Heat leaves this resistor only while its element is pressed flat on the base, so we need a spring above it that gives 40 to 80 N along the element's centre line.

The lid's underside is flat between y = −30.8 and 30.8, where its side bends begin. The top of the stack is 1.7 mm below the lid. Steel spacers limit the length, with faces at x = ±81. The stack's height may be wrong by up to 0.5 mm either way, and the force must stay in range. A ceramic pad and mica shield the spring from the winding's 275 °C, but the case sits on a plate at up to 85 °C. The resistor is never opened again. Build 3,000 a year.

With 1.7 mm of height, coils have no room. A strip nearly as large as the lid, bent into a shallow V, does: its long edges bear under the lid and its ridge on the stack.

I use 0.3 mm stainless 301, 61 mm across and 161.4 mm long, which leaves 0.3 mm to each spacer. It shares its bend between three lines: 12° at the ridge and 7° the same way midway along each leg. Free, its edges rise 15.25 × (sin 6° + sin 13°) = 5.0 mm. Seated, the V rises 1.4 mm, and with its own thickness it fills the 1.7 mm, so closing the lid flattens it by 3.6 mm.

At 16 N/mm that gives 58 N. The stack's 0.5 mm moves it by 8 N. A press brake holds a bend to about 1°, and 1° at every bend, 0.53 mm in all, moves it by 9 N, so it stays between 41 and 75 N. On a stack 0.5 mm too high, flattening takes 1.5 × 4.1/30.5 rad = 11.6° of the 13° at the edges, so they still meet the lid first. The bending stress at the ridge is (58 × 61/4)/2.42 = 365 MPa, low for hard strip. Stiffness goes with the cube of the thickness, so the ridge's bend is set by the seated force on the first springs from each coil.

A 0.4 mm strip with one bend would miss the range. At 38 N/mm it gives 60 N when flattened by 1.6 mm, and a stack 0.5 mm too low leaves 41 N. One 0.5 mm too high adds far more: the legs bow as they flatten, meet the lid 25 mm from the ridge instead of at their edges, 30.5 mm out, and on that shorter arm press with about 108 N. With 1° of error in the bend, 0.27 mm of flattening, the force can run from 31 to about 140 N. Thinner strip with one sharper bend would bow onto the lid even sooner.

The softer spring has a price in assembly. Until the case is closed, it holds the element more than 1 mm clear of the spacers. I ask the assembly's planner to have it kept in line with them by a light pull on both leads, which draws their bushes against the end wall.

The blank is laser cut, 61 mm wide when flat, and takes three bends on the press brake, each with a 2 mm inside radius, over six times the thickness.

The part in OpenSCAD (millimetres):

```openscad
// Pressure spring. A shallow V between the spacers: its edges bear on the flat of the lid, just inside the side bends, its ridge presses the stack on the base. Drawn seated, with its legs straight between the bends.

$fn = 96;

LENGTH = 195;
HEIGHT = 11.5;
SHEET = 1;
BEND_R = 1;
FOLD = BEND_R + SHEET;
SHELL_GAP = 0.2;
EAR_X = LENGTH / 2 - SHEET - SHELL_GAP;
SPACER_L = 13;
SPACER_PLAY = 0.3;
SPACER_X = EAR_X - FOLD - SPACER_PLAY - SPACER_L / 2;
LINER_T = 0.5;
FACE_T = 0.3;
CARD_T = 1;
MICA_PLAY = 0.3;
FACE_L = 2 * (SPACER_X - MICA_PLAY) - SPACER_L;  // between the spacers
PAD_T = 5;
SPRING_W = 61;
SPRING_T = 0.3;
SPRING_R = 2;
RIDGE_BEND = 12;  // degrees, as formed
LEG_BEND = 7;  // the same way, midway along each leg
WIRE_D = 0.1;
LOW_FACE_Z = SHEET + LINER_T;
CARD_Z = LOW_FACE_Z + FACE_T + WIRE_D;
TAG_Z = CARD_Z + CARD_T;
TOP_FACE_Z = TAG_Z + WIRE_D;
PAD_Z = TOP_FACE_Z + FACE_T;
TOP_LINER_Z = PAD_Z + PAD_T;
SPRING_Z = TOP_LINER_Z + LINER_T;
SPRING_RISE = HEIGHT - SHEET - SPRING_T - SPRING_Z;

half_leg = SPRING_W / 4;  // from the ridge to a leg's bend, and from there to its edge
free_bend_rise = half_leg * sin(RIDGE_BEND / 2);
free_edge_rise = free_bend_rise + half_leg * sin(RIDGE_BEND / 2 + LEG_BEND);
bend_rise = free_bend_rise - 5 / 16 * (free_edge_rise - SPRING_RISE);  // seated: a leg's middle yields 5/16 as far as its edge
ridge_slope = atan2(bend_rise, half_leg);  // from the ridge to a leg's bend
slope = atan2(SPRING_RISE - bend_rise, half_leg);  // from there to the edge
bend_steps = 8;

// Arc of one bend, its outer corner at [y, z], from slope a to slope b
function bend(r, y, z, a, b) =
    let (middle = (a + b) / 2, reach = (SPRING_R + SPRING_T) / cos((b - a) / 2))
    [
        for (i = [0 : bend_steps])
            let (s = a + (b - a) * i / bend_steps)
            [y - reach * sin(middle) + r * sin(s), z + reach * cos(middle) - r * cos(s)]
    ];

// Arcs of all three bends, from the left leg (from = -1) or from the right one (from = 1)
function bends(r, from) = [
    for (p = concat(
        bend(r, -half_leg, bend_rise, -slope, -ridge_slope),
        bend(r, 0, 0, -ridge_slope, ridge_slope),
        bend(r, half_leg, bend_rise, ridge_slope, slope)
    ))
        [-from * p[0], p[1]]
];

module spring_profile() {
    end_y = SPRING_W / 2 - SPRING_T * sin(slope);
    end_z = SPRING_RISE + SPRING_T * cos(slope);
    polygon(concat(
        [[-SPRING_W / 2, SPRING_RISE]],
        bends(SPRING_R + SPRING_T, -1),
        [[SPRING_W / 2, SPRING_RISE], [end_y, end_z]],
        bends(SPRING_R, 1),
        [[-end_y, end_z]]
    ));
}

module spring() {
    rotate([90, 0, 90])
        linear_extrude(height = FACE_L, center = true)
            spring_profile();
}

spring();
```
